On each side of a toy rowing boat, this piece turns with a hub and carries an oar's 4.3 mm round shank 6.6 mm off the hub's axis, square to a flat of the hub's hexagon. Taking the hub's end face as zero, the hub (6.4 mm diameter) has a hexagon socket for 4.6 mm over corners, 3 mm deep, with a 3.5 mm round hole beyond, the body's side is 5.5 mm inboard, and the oar's collar runs 5.6 mm outboard; the shank ends in a barb 1.2 mm long that needs room before the body. The 10 g oar has its mass centre 42 mm outside the piece, the drive gives up to 11 mN·m, and two shorter throws are wanted for trial. In other models the rim works as a wheel of 12 teeth within 15 mm radius. It is used wet, and 200,000 are needed a year.

The overhung oar decides the shape. Its weight pulls 42 mm outside the disc, so the bearing must be long. I run the oar's boss inboard past the rim to a length of 9.1 mm. The force at its inner end is then 0.098 x 42 / 9.1 = 0.45 N. The boss stops 1.9 mm from the body, which leaves room for the barb.

The rest is an injection-moulded ABS cup, 7.2 mm deep with a 1.5 mm face, so that its face and rim stay thin and do not sink. A pin from each mould half forms the long bore, which keeps its draft small.

A hexagon peg 3 mm long plugs into the hub and takes the torque, and a round pilot runs 3 mm further. Two more holes at 5.6 and 6.1 mm are for the shorter throws. The hub keeps their bosses to 4.3 mm, and this oar's barb starts 9.3 mm from the collar, so here it would slide 5 mm endwise. For the trial I therefore ask the oar's designer for oars whose barb starts 4.5 mm from the collar, which leaves 0.2 mm of end play; the force at the bearing's inner end is then 0.098 x 42 / 4.3 = 0.96 N. At the 5.6 mm throw the 5.1 mm wide barb comes within 3.05 mm of the axis, where the centre boss has a radius of 3.2 mm, so that hole has a counterbore at its inboard end, 5.4 mm wide and 1.2 mm deep into the centre boss from the hub's end face. It clears the barb by 0.15 mm. The 12 teeth reach 14.7 mm radius and are 2.7 mm thick.

The model, in FreeCAD:

```python
"""Crank disc. A toothed cup. The oar rod's hole lies on +y; its boss runs on toward the body, as a long bearing for the overhung oar. z runs outboard from the cup's open rim, so the hub's end face lies at z = 1.7."""

import math
import FreeCAD as App
import Part
from FreeCAD import Vector

DRAFT = 1.0
WALL_DRAFT = 0.5
NIP = 0.05
GRIP = 2.9
HOLE = 4.5
LINK_T = 5.5
BOSS_D = 6.7
SKIN = 1.4
BARB_L = 1.2
BARB_ROOM = 5.4
WALL = 1.5
HUB_X = (7.0, 26.5)
HUB_D = 6.4
SOCKET_D = 4.6
SOCKET_L = 3.0
CRANK_X, CRANK_T, CRANK_R, CRANK_TEETH, TOOTH_R, TOOTH_T = 24.8, 7.2, 11.0, 12, 14.7, 2.7
THROW = 6.6
SPARE_THROWS = (5.6, 6.1)
OAR_BEARING_L = 9.1


def polar(r, angle):
    return Vector(r * math.cos(math.radians(angle)), r * math.sin(math.radians(angle)), 0)


def bearing(a, b):
    return math.degrees(math.atan2(b.y - a.y, b.x - a.x))


def taper(length, lean):
    return abs(length) * math.tan(math.radians(lean))


def with_neighbours(points):
    return zip([points[-1], *points[:-1]], points, [*points[1:], points[0]])


def inset(points, distance):
    """The corners of a counterclockwise outline whose sides are moved inward."""
    corners = []
    for a, b, c in with_neighbours(points):
        m = Vector(a.y - b.y, b.x - a.x, 0).normalize()
        n = Vector(b.y - c.y, c.x - b.x, 0).normalize()
        corners.append(b + (m + n) * (distance / (1 + m.dot(n))))
    return corners


def polygon(points, z):
    return Part.makePolygon([p + Vector(0, 0, z) for p in [*points, points[0]]])


def rounded(centres, radius, z):
    """A counterclockwise outline around the centres of its corner arcs."""
    edges = []
    up = Vector(0, 0, z)
    for a, b, c in with_neighbours(centres):
        start, end = bearing(a, b) - 90, bearing(b, c) - 90
        if end < start:
            end += 360
        edges.append(Part.makeCircle(radius, b + up, Vector(0, 0, 1), start, end))
        edges.append(Part.LineSegment(b + polar(radius, end) + up, c + polar(radius, end) + up).toShape())
    return Part.Wire(edges)


def prism(points, z0, z1, lean=0):
    """A polygon extruded from z0 to z1; its sides lean in toward z1."""
    if not lean:
        return Part.Face(polygon(points, z0)).extrude(Vector(0, 0, z1 - z0))
    return Part.makeLoft([polygon(points, z0), polygon(inset(points, taper(z1 - z0, lean)), z1)], True, True)


def rounded_prism(centres, radius, z0, z1, lean):
    return Part.makeLoft([rounded(centres, radius, z0), rounded(centres, radius - taper(z1 - z0, lean), z1)], True, True)


def disc(d, z0, z1, lean=0, edge=0, at=Vector(0, 0, 0)):
    """A round solid from z0 to z1; its side leans in toward z1, where its edge is rounded."""
    base, way = at + Vector(0, 0, z0), Vector(0, 0, math.copysign(1, z1 - z0))
    length = abs(z1 - z0)
    if lean:
        solid = Part.makeCone(d / 2, d / 2 - taper(length, lean), length, base, way)
    else:
        solid = Part.makeCylinder(d / 2, length, base, way)
    if edge:
        solid = solid.makeFillet(edge, [e for e in solid.Edges if abs(e.CenterOfMass.z - z1) < 0.001])
    return solid


def hexagon(d):
    return [polar(d / 2, 60 * k) for k in range(6)]


def hex_end(z0, z1, d):
    """A hexagon, chamfered at z1. Its corners grip the socket on the ramped land, measured from z0, and slide freely elsewhere."""
    length, free = z0 - z1, d / 2 - NIP
    chamfer = Part.makeCone(free - 0.4, free - 0.4 + length * 0.5 / 0.6, length, Vector(0, 0, z1))
    crest = z0 - min(GRIP, length - 0.8)
    return [
        prism(hexagon(2 * free), z0, z1).common(chamfer),
        prism(hexagon(d), z0, crest),
        prism(hexagon(d), crest, crest - 0.2, 20),
    ]


crank_holes = [polar(r, 90 + 120 * k) for k, r in enumerate((THROW, *SPARE_THROWS))]

roof, boss, shoulder, middle = CRANK_T - WALL, CRANK_T - LINK_T + BARB_L, HUB_X[1] - CRANK_X, CRANK_T - OAR_BEARING_L / 2

# Toothed cup
tooth_corners = [Vector(2, CRANK_R - 0.5, 0), Vector(1.3, TOOTH_R, 0), Vector(-1.3, TOOTH_R, 0), Vector(-2, CRANK_R - 0.5, 0)]
tooth = rounded_prism(inset(tooth_corners, 0.4), 0.4, 0, TOOTH_T, DRAFT)
teeth = [tooth.rotated(Vector(0, 0, 0), Vector(0, 0, 1), 360 / CRANK_TEETH * k) for k in range(CRANK_TEETH)]
crank = disc(2 * CRANK_R + 0.2, 0, CRANK_T, DRAFT, 0.8)
crank = crank.multiFuse([disc(2 * CRANK_R + 1.2, 0, TOOTH_T, DRAFT), *teeth]).removeSplitter()
crank = crank.cut(disc(2 * (CRANK_R - 1.3), 0, roof, DRAFT))

# Bosses, hub and socket end
pads = []
for hole, end in zip(crank_holes, (CRANK_T - OAR_BEARING_L, boss, boss)):
    outer = polar(CRANK_R - BOSS_D / 2 - 0.3, bearing(Vector(0, 0, 0), hole))
    pads.append(rounded_prism([hole, outer], BOSS_D / 2, roof, end, DRAFT))
pads.append(disc(HUB_D + 0.1, roof, shoulder, DRAFT))
rib = [Vector(-2.2, 0, 0), Vector(2.2, 0, 0), Vector(2.2, THROW, 0), Vector(-2.2, THROW, 0)]
pads.append(prism(rib, roof, shoulder, DRAFT))
pads += hex_end(shoulder, shoulder - SOCKET_L, SOCKET_D)
pads.append(disc(SOCKET_D - 1.15, shoulder, shoulder - 2 * SOCKET_L, DRAFT, 0.4))
crank = crank.multiFuse(pads).removeSplitter()

# Holes
pockets = [disc(HOLE, CRANK_T - OAR_BEARING_L, CRANK_T, at=hole) for hole in crank_holes]
# At the shortest throw the trial oar's barb turns partly within the centre boss
pockets.append(disc(BARB_ROOM, shoulder, boss, at=crank_holes[1]))
for way in (1, -1):
    pockets.append(disc(HOLE + 0.04, middle + way * OAR_BEARING_L / 2, middle + way * (GRIP - 0.1), WALL_DRAFT, at=crank_holes[0]))
pockets.append(disc(HOLE - 0.4, CRANK_T, shoulder + SKIN, DRAFT))
# Chamfers at the mouths of the crank holes
size = 0.15
for hole in crank_holes:
    pockets.append(Part.makeCone(HOLE / 2 + size, HOLE / 2 - size, 2 * size, hole + Vector(0, 0, CRANK_T), Vector(0, 0, -1)))
for pocket in pockets:
    crank = crank.cut(pocket)

result = crank.removeSplitter()
Part.show(result)
```
